Design the lid of a hydraulic oil tank on a rail machine that works on slopes of up to 15 degrees. It closes the tank and carries three bought units.

The tank is 750 x 780 mm outside, with 4 mm walls. Its rim reaches 28 mm further out all round and has twelve M8 threads, 13 mm inside its edge, with a flat gasket. From the tank's centre they lie at (±390, ±405), (±390, ±130) and (±130, ±405).

The pump group weighs 110 kg. Its flange is 400 mm across, with four M12 screws on a 182 mm radius, and a 230 mm body hangs into the oil. The return filter and the filler each have a 140 x 100 mm foot, two M8 screws 116 mm apart, and a 78 mm body. Returning oil should not go straight back to the pump. Three lids a year, outdoors.

I keep the lid one flat plate, so that the gasket seals on a plain face and the units come off from above. It is laser-cut from 12 mm S235. That thickness gives the pump's M12 screws a full diameter of thread, so no nuts are needed inside the tank.

The plate is 806 x 836 mm, the size of the rim, with twelve 9 mm holes for the rim's screws.

The pump's 240 mm opening lies at (-145, 150), where its whole flange stays inside the walls. The return filter goes to the opposite corner, at (280, -290), about 610 mm away, so oil crosses the tank and can settle before it is drawn in again. The filler takes the free place at (280, 200). Both have 80 mm openings and two M8 threads. The threads pass right through, so their screws are set in sealant.

CAD program (CadQuery, mm):

```python
"""Tank lid."""

import math
import cadquery as cq

TANK = (750, 780, 600)
TANK_RIM = 28
LID_T = 12
PUMP_AT, PUMP_BOLTS, FILTER_AT, FILLER_AT = (-145, 150), 182, (280, -290), (280, 200)
CLEAR = {4: 4.5, 5: 5.5, 6: 6.6, 8: 9, 10: 11, 12: 13.5, 16: 17.5, 20: 22}


def grid(wide, high, x=0, y=0):
    return [(x + i * wide / 2, y + j * high / 2) for i in (-1, 1) for j in (-1, 1)]


def pair(apart, x=0, y=0):
    return [(x - apart / 2, y), (x + apart / 2, y)]


def ring(radius, count, start=0, x=0, y=0):
    return [(x + radius * math.cos(a), y + radius * math.sin(a)) for a in (math.radians(start + 360 * k / count) for k in range(count))]


def tank_screws():
    x, y = [side / 2 + TANK_RIM - 13 for side in TANK[:2]]
    return grid(2 * x, 2 * y) + grid(2 * x, 260) + grid(260, 2 * y)


caps = [FILTER_AT, FILLER_AT]

result = (
    cq.Workplane("XY")
    .box(TANK[0] + 2 * TANK_RIM, TANK[1] + 2 * TANK_RIM, LID_T, centered=(True, True, False))
    .edges("|Z")
    .fillet(12)
    .faces(">Z")
    .workplane(origin=(0, 0, 0))
    .pushPoints(tank_screws())
    .hole(CLEAR[8])
    .pushPoints([PUMP_AT])
    .hole(240)
    .pushPoints(ring(PUMP_BOLTS, 4, 45, *PUMP_AT))
    .hole(12)
    .pushPoints(caps)
    .hole(80)
    .pushPoints([p for c in caps for p in pair(116, *c)])
    .hole(8)
)
```
